Household pinking shears, 100,000 a year, need a blade that the fingers pull and that swings from 1.75° to 48° on a hardened 5.95 mm journal, in damp hands. Taking the pivot as origin, the tip toward −X and z = 0 at mid-mesh, the edge is an R700 arc that passes 10.4 mm to the −Y side and ends 103 mm out; the opposing 90° teeth have gaps every 5.4 mm from radius 22.7, and the tips must flex 1.2 mm between the two blades. A spacer bears on the face at z = −2.5, its 11.4 mm wide tail reaching 16.7 mm behind the pivot and swinging toward +Y, a 13 mm washer presses the opposite face with 250 N, and a plastic handle starts 28.5 mm out, with a finger opening from x = 54 to 117 whose +Y bar takes 100 N up to 115 mm out.

The blade has to be a bearing, a spring and a cutting edge at once, so it is 2.5 mm stainless 420, hardened. It is stamped, and the −Y margin is pressed up into a flange that holds the teeth and runs straight back into the handle.

The pivot hole is 6 H7, which leaves 0.05 to 0.06 mm on the journal. The plate keeps its full 10.8 mm to the +Y side until 14.5 mm behind the pivot, so it still supports most of the spacer's tail at 48°.

The shank narrows to 12.8 mm. Its plate alone then sees 100 × 84.5 / 68 = 124 MPa, low for hardened steel.

A horn 3 to 4 mm wide runs to x = 77 inside the bar that the fingers pull, so the steel backs the plastic there. A 4 mm hole locks the tang.

The row's gaps run from radius 20 to 101, and it bows 0.6 mm, half the flex. The flanks are ground about the pivot hole after hardening.

CAD program (CadQuery, mm):

```python
"""Finger blade."""

from math import asin, degrees, radians, sqrt, tan
import cadquery as cq

SHEET = 2.5
BEND_R = 2.5  # inside; so tight that the flange is annealed between two blows
PLATE_GAP = 5  # between the two plates
INNER_Z = -PLATE_GAP / 2
OUTER_Z = INNER_Z - SHEET
TIP_X = -103
TIP_R = 4.5
CORNER_R = 1.5
HALF_WIDTH = 10.8  # pivot to flange, and pivot to back
EDGE_R = 700  # the convex cutting edge
BACK = [(TIP_X, 5), (-50, 9), (0, HALF_WIDTH)]  # an arc
FINGER_SHANK = [(14.5, HALF_WIDTH), (30.5, 2)]
FINGER_TANG = [(63, 15.8), (77, 16.3), (77, 13.1), (63, 12), (53, 6), (51, -5), (59, -16)]  # a horn runs on into the bar that the fingers pull
KEY_D = 4  # the plastic runs through this hole in the tang
FINGER_KEY = (41, 0)
RIM = [(TIP_X - 1, 2.3), (45, 0.6), (58, -2), (80, -2)]  # x, z of the flange's rim before the teeth are cut
PIVOT_D = 6  # H7
PIVOT_CHAMFER = 0.3
PITCH = 5.4
TOOTH_R = 0.25  # at crest and root, as the form wheel is dressed
LAST_GAP_R = 101
FINGER_GAPS = [LAST_GAP_R - k * PITCH for k in range(16)]
SET = 0.6  # at the tip
RELIEF = 1.5  # degrees that the flanks fall behind the edge
RAKE = 5  # degrees that the sharpened face is undercut
SHARPEN_DEPTH = 0.4  # at the middle of the teeth, less at the crests; cleans up a flange that stands 0.2 off
SHARPEN_TO_X, SHARPEN_RUNOUT = -26, 26


def edge_point(x, inset=0.0):
    """The point at x on the flange's outer face ahead of the pivot, or inset from it."""
    return (x, EDGE_R - HALF_WIDTH - sqrt((EDGE_R - inset) ** 2 - x**2))


def flange_line():
    """The flange's outer face in plan, drawn on past tip and tang."""
    start_x = TIP_X - 10
    return (
        cq.Workplane()
        .moveTo(*edge_point(start_x))
        .threePointArc(edge_point(start_x / 2), edge_point(0))
        .hLine(80)
        .wire()
        .val()
    )


def across(path):
    """The plane square to a path at its start: x toward the blade's back, y up."""
    tangent = path.tangentAt(0)
    return cq.Plane(path.positionAt(0), cq.Vector(0, 0, 1).cross(tangent), tangent)


def sharpening_line():
    """The ground face at z = 0: along the teeth, then straight on until it leaves the flange."""
    start_x = TIP_X - 3
    return (
        cq.Workplane()
        .moveTo(*edge_point(start_x, SHARPEN_DEPTH))
        .threePointArc(
            edge_point((start_x + SHARPEN_TO_X) / 2, SHARPEN_DEPTH),
            edge_point(SHARPEN_TO_X, SHARPEN_DEPTH),
        )
        .polarLine(SHARPEN_RUNOUT, degrees(asin(SHARPEN_TO_X / (EDGE_R - SHARPEN_DEPTH))))
        .wire()
        .val()
    )


def edge_chord():
    """The line that the cutting edges stray least from: the teeth are tipped about it by RELIEF."""
    start, end = edge_point(0.9 * TIP_X, SHARPEN_DEPTH), edge_point(0.3 * TIP_X, SHARPEN_DEPTH)
    return (*start, 0), (*end, 0)


def zigzag(gaps):
    """Crests and roots as radius and height, from the tip inward; the set lifts them along a bow."""
    corners = [point for r in gaps for point in ((r + PITCH / 2, PITCH / 4), (r, -PITCH / 4))] + [(gaps[-1] - PITCH / 2, PITCH / 4)]
    return [(r, z + SET * (r / TIP_X) ** 2) for r, z in corners]


def tooth_gaps(gaps):
    """All that lies above the zigzag."""
    corners = zigzag(gaps)
    inner, outer = corners[-1][0], corners[0][0]
    room = (
        cq.Sketch()
        .polygon([(inner, PITCH), (outer, PITCH), *corners, (inner, PITCH)])
        .vertices(cq.selectors.BoxSelector((inner + 1, -PITCH, -1), (outer - 1, PITCH, 1)))
        .fillet(TOOTH_R)
    )
    return (
        cq.Workplane("XZ")
        .placeSketch(room)
        .revolve(50, (0, 0, 0), (0, 1, 0))
        .rotate((0, 0, 0), (0, 0, 1), 175)
        .rotate(*edge_chord(), -RELIEF)
    )


def plan(shank, tang):
    """The blade seen along the pivot; on the flange's side it is drawn wide."""
    return (
        cq.Workplane(origin=(0, 0, -2 * PLATE_GAP))
        .moveTo(*BACK[0])
        .threePointArc(*BACK[1:])
        .polyline([*shank, *tang, (TIP_X, tang[-1][1])], includeCurrent=True)
        .close()
        .extrude(4 * PLATE_GAP)
        .edges("|Z").edges("<X").edges(">Y")
        .fillet(TIP_R)
        .edges("|Z")
        .filter(lambda e: e.Center().x > BACK[-1][0] + 1 and e.Center().y > tang[-1][1] + 1)
        .fillet(CORNER_R)
    )


def blade(outline, key, gaps, rim=RIM):
    path, wheel_path = flange_line(), sharpening_line()
    wide, top, lean = 3 * HALF_WIDTH, -INNER_Z, tan(radians(RAKE))
    outer_r = BEND_R + SHEET

    # plate and flange
    bent = (
        cq.Workplane(across(path))
        .moveTo(outer_r, OUTER_Z)
        .lineTo(wide, OUTER_Z)
        .lineTo(wide, INNER_Z)
        .lineTo(outer_r, INNER_Z)
        .tangentArcPoint((-BEND_R, BEND_R))
        .lineTo(SHEET, top)
        .lineTo(0, top)
        .lineTo(0, OUTER_Z + outer_r)
        .tangentArcPoint((outer_r, -outer_r))
        .close()
        .sweep(path, transition="transformed")
    )

    # the flange's rim
    above_rim = (
        cq.Workplane("XZ")
        .polyline([*rim, (rim[-1][0], 2 * top), (rim[0][0], 2 * top)])
        .close()
        .extrude(-TIP_X, both=True)
    )

    # the sharpened face
    wheel = (
        cq.Workplane(across(wheel_path))
        .polyline([(-1, -top), (top * lean, -top), (-top * lean, top), (-1, top)])
        .close()
        .sweep(wheel_path, transition="transformed")
    )

    return (
        bent.intersect(outline)
        .cut(above_rim)
        .cut(tooth_gaps(gaps))
        .cut(wheel)
        .faces("<Z").workplane(origin=(0, 0, 0))
        .cskHole(PIVOT_D, PIVOT_D + 2 * PIVOT_CHAMFER, 90, depth=2 * SHEET)
        .faces("<Z").workplane(origin=(*key, 0))
        .hole(KEY_D)
    )


result = blade(plan(FINGER_SHANK, FINGER_TANG), FINGER_KEY, FINGER_GAPS)
```
